- One of two hooks, 200 mm apart, that hang a switch box on an overhead busway duct. The fitter hooks the box on tilted, then swings it upright.
- Datums: the box's back face and the top edge of the duct's flange.
- The duct's side face is 8 mm behind the back, and the flange's back is 28 mm behind it. The hook rests on the flange's edge and must reach down behind it.
- The box's end wall has two 5.3 mm holes, 11 mm in front of the back face, one 11 mm above the flange's edge and one 23 mm below.
- Load: 150 N on the handle, 33 mm outboard of this hook, plus half of 6.7 kg: 150 x 233 / 200 + 33 = 208 N.
- Indoor. We need 3,000 a year.

The hook carries about 208 N some 20 mm beyond the duct's face, so I set its plate on edge. The arm is 3 mm S355, 19 mm high: 208 x 20 / (3 x 19² / 6) = 23 MPa, even if one leg takes it all.

Seen from above, the arm bends into a U, so two legs rest on the flange and the hook does not tip sideways. The gap is only 13 mm, too narrow for a brake's punch beside a returning leg. It is therefore stamped in a progressive die, then zinc plated.

From the bridge a tooth 6 mm wide drops 17 mm behind the flange. Its tip leans back 2 mm as a lead-in. Its face stands exactly at the flange's back, with no play, so the fit must be tried on a duct.

The mounting plate's edge stands 8 mm behind the box and bears on the duct's side. Its rivets are 34 mm apart, and the load's moment gives 208 x 39 / 34 = 239 N on each. A third hole lies between them.

The model, in CadQuery:

```python
"""End hook.

x = 0 is the outside of the box's end wall and y = 0 the box's back face, with +y towards the duct.
z = 0 is the hook's top, 19 above the flange's edge.
"""

import math

import cadquery as cq

PLATE = 3  # sheet thickness
RIVET_HOLE = 5.1
HOOK_H = 19
HOOK_W = 16
HOOK_REACH = 29.5
STAND_OFF = 8
END_HOOK_RIVETS = [(-11, -8), (-11, -42)]


def hook():
    """A U that reaches over the duct's flange, with a tooth that drops behind it."""
    near, far = -PLATE / 2, HOOK_W - PLATE / 2
    inside, outside = HOOK_REACH - PLATE / 2, HOOK_REACH + PLATE / 2
    inner, outer = PLATE, 2 * PLATE  # bend radii

    u = (
        cq.Workplane("XY", origin=(0, 0, -HOOK_H))
        .moveTo(near - PLATE / 2, 0)
        .lineTo(near - PLATE / 2, outside - outer)
        .tangentArcPoint((outer, outer))
        .lineTo(far + PLATE / 2 - outer, outside)
        .tangentArcPoint((outer, -outer))
        .lineTo(far + PLATE / 2, 11)
        .lineTo(far - PLATE / 2, 11)
        .lineTo(far - PLATE / 2, inside - inner)
        .tangentArcPoint((-inner, inner))
        .lineTo(near + PLATE / 2 + inner, inside)
        .tangentArcPoint((-inner, -inner))
        .lineTo(near + PLATE / 2, 0)
        .close()
        .extrude(HOOK_H)
    )

    # The tooth's tip leans outwards by 2 over a drop of 11
    lean = math.atan2(2, 11)
    mitre = PLATE / 2 * math.tan(lean / 2)
    dy, dz = PLATE / 2 * math.cos(lean), PLATE / 2 * math.sin(lean)
    middle = (near + far) / 2
    tooth = (
        cq.Workplane("YZ", origin=(middle - 3, 0, 0))
        .polyline([
            (inside, -10),
            (inside, -25 - mitre),
            (HOOK_REACH + 2 - dy, -36 - dz),
            (HOOK_REACH + 2 + dy, -36 + dz),
            (outside, -25 + mitre),
            (outside, -10),
        ])
        .close()
        .extrude(6)
        .edges(cq.selectors.NearestToPointSelector((middle, outside, -25 + mitre)))
        .fillet(inner)
        .edges(cq.selectors.NearestToPointSelector((middle, inside, -25 - mitre)))
        .fillet(outer)
    )
    return u.union(tooth)


plate = (
    cq.Workplane("YZ")
    .center((STAND_OFF - 19) / 2, -25)
    .rect(STAND_OFF + 19, 50)
    .extrude(-PLATE)
    .edges("|X")
    .fillet(1.5)
)

rivet_holes = (
    cq.Workplane("YZ")
    .pushPoints([*END_HOOK_RIVETS, (END_HOOK_RIVETS[0][0], -21)])
    .circle(RIVET_HOLE / 2)
    .extrude(PLATE + 0.5, both=True)
)

result = hook().union(plate).cut(rivet_holes)
```
